- Carries the upright spindle on which a robot's head turns by 60 degrees each way.
- Datum: top face of a 4 mm steel beam, on the spindle's axis.
- The beam has a 45.3 mm hole, and M4 threads on a 64 mm circle at 15, 165 and 270 degrees. Threaded posts with 10 mm studs screw in there and must clamp this part.
- Spindle: 25 mm, running in two 6805 bearings (25 x 37 x 7), with its shoulder 5 mm above the beam and a circlip 25 mm below it.
- A home switch, held by one M3 screw, sits 31 mm from the axis at 90 degrees, on top of this part.
- A pulley turns 11.5 mm above the beam.
- Load: 30 N sideways on the head's crown, 318 mm up.
- Clean indoor air. Fifty are needed each year.

Two bearing seats must share one axis, so this is a turned part in 6061, bored for both bearings and then drilled in a jig.

Spindle shoulder and circlip fix the length at 30 mm. With a bearing flush at each end their centres are 23 mm apart. The push on the crown gives about 30 x 0.316 = 9.5 N m, so the bearings see up to 440 N. A 6805 stands several times that at rest.

The seats are 0.02 mm under 37 mm, to grip the outer rings. Between them the bore drops to 33 mm and leaves a 2 mm shoulder for each ring. The 45 mm body keeps 4 mm of wall round the seats and drops into the beam's hole.

A flange, 72 x 5 mm, lies on the beam. The post studs pass its three 4.5 mm holes and still reach through the beam's thread. Its face leaves 6.5 mm under the pulley for the home switch, which has an M3 thread.

CAD program (OpenSCAD, mm):

```openscad
// Neck housing.

$fn = 96;

clear_4 = 4.5;

// bearing 6805
bearing_outside = 37;
bearing_width = 7;
ring_fit = 0.02;  // an outer ring's seat is N7

body = 45;
length = 30;
shoulder = 33;
pcd = 64;
bolts = [15, 165, 270];

flange_d = 72;
flange_t = 5;
home_bolt_r = 31;
home_bolt_d = 3;

c = 0.5;
end = flange_t - length;
eps = 0.01;

// Outside and bore of a flanged housing for two bearings, from the flange's face down.
outer = [
    [flange_d / 2 - c, flange_t],
    [flange_d / 2, flange_t - c],
    [flange_d / 2, 0],
    [body / 2, 0],
    [body / 2, end + c],
    [body / 2 - c, end]
];

r = (bearing_outside - ring_fit) / 2;
inner = [
    [r + c, flange_t],
    [r, flange_t - c],
    [r, flange_t - bearing_width],
    [shoulder / 2, flange_t - bearing_width],
    [shoulder / 2, end + bearing_width],
    [r, end + bearing_width],
    [r, end + c],
    [r + c, end]
];

module bore(d, depth) {
    translate([0, 0, -depth - eps])
        cylinder(d = d, h = depth + 2 * eps);
}

module housing() {
    difference() {
        rotate_extrude()
            polygon(concat(inner, [for (i = [len(outer) - 1 : -1 : 0]) outer[i]]));
        for (t = bolts)
            translate([pcd / 2 * cos(t), pcd / 2 * sin(t), flange_t])
                bore(clear_4, flange_t);
    }
}

module neck_housing() {
    difference() {
        housing();
        translate([0, home_bolt_r, flange_t])
            bore(home_bolt_d, flange_t);
    }
}

neck_housing();
```
